The core of a servo motor's rotor is a bonded stack 84 mm long, made of 201,600 of these sheets a year, 168 in each of 1,200 motors. Dimensions are from the shaft axis.

The stack is shrunk onto a shaft seat of 22.04 mm, which has a keyway 4 mm wide with its floor 9 mm from the axis. Eight rows of magnets stand round it, 45° apart. Each magnet is 19 mm wide with a flat foot 23.5 mm from the axis; 1 mm bevels leave 17 mm of foot. The magnets are bonded by hand and must find their places sideways.

The core carries their flux and passes 33 Nm to the shaft. It turns at up to 5,000 rpm and should have little inertia. The finished rotor is balanced by adding material near both ends of the core, inside its outline.

At 200,000 a year a compound die is the obvious tool: bore, tab, holes and outline come out in one stroke and stay true to each other. The sheet is M400-50A, 0.5 mm thick.

The outline is an octagon, 47 mm across flats, so each magnet has a flat to sit on. A sloping rib 0.8 mm high on each corner meets the magnets' bevels with 0.05 mm of play and sets their spacing without a gauge.

The bore is 22 mm, for 0.04 mm of shrink. A tab 3.9 mm wide and 1.7 mm high enters the keyway. Should the shrink slip, the tabs take 33 Nm / 10.2 mm = 3.2 kN over 84 x 1.2 mm, about 32 MPa.

Eight rounded six-sided holes, 8 mm across flats on a 34 mm circle, lower the inertia. They lie on the poles' centre lines, where the flux parts to both sides. At the stack's ends they also hold balancing putty.

The model, in CadQuery:

```python
"""Rotor lamination."""

import math

import cadquery as cq

SHEET = 0.5
POLES = 8
HUB_AF = 47
HUB_CORNER_R = 0.3
HUB_BORE = 22
HUB_RIB_H, HUB_RIB_PLAY = 0.8, 0.05  # a rib on each corner guides the magnets' bevelled feet onto their flats
HUB_HOLE_CIRCLE, HUB_HOLE_AF, HUB_HOLE_R = 34, 8, 2.5
TAB_W = 3.9
TAB_H = 1.7
TAB_R = 0.3
MAGNET_W = 19
MAGNET_BEVEL = 1


def hub_corners():
    """An octagon with a sloping rib on each corner."""
    foot = MAGNET_W / 2 - MAGNET_BEVEL + HUB_RIB_PLAY
    half = [(HUB_AF / 2, foot), (HUB_AF / 2 + HUB_RIB_H, foot + HUB_RIB_H)]
    flat = [(x, -y) for x, y in half[::-1]] + half
    turns = [math.radians(pole * 360 / POLES) for pole in range(POLES)]
    return [
        (x * math.cos(a) - y * math.sin(a), x * math.sin(a) + y * math.cos(a))
        for a in turns
        for x, y in flat
    ]


def hub_holes(count, first=0):
    """They lower the inertia, one under each pole."""
    corner_radius = HUB_HOLE_AF / 2 / math.cos(math.pi / 6)
    hole = cq.Sketch().regularPolygon(corner_radius, 6).vertices().fillet(HUB_HOLE_R)
    return (
        cq.Workplane("XY")
        .polarArray(HUB_HOLE_CIRCLE / 2, first, 360, count)
        .placeSketch(hole)
        .extrude(SHEET)
    )


tab = (
    cq.Workplane("XY")
    .center(0, HUB_BORE / 2)
    .rect(TAB_W, 2 * TAB_H)
    .extrude(SHEET)
    .edges("|Z")
    .fillet(TAB_R)
)

sheet = (
    cq.Workplane("XY")
    .polyline(hub_corners())
    .close()
    .extrude(SHEET)
    .edges("|Z")
    .fillet(HUB_CORNER_R)
    .faces(">Z")
    .workplane(origin=(0, 0, 0))
    .hole(HUB_BORE)
    .union(tab)
    .cut(hub_holes(POLES))
)

result = sheet
```
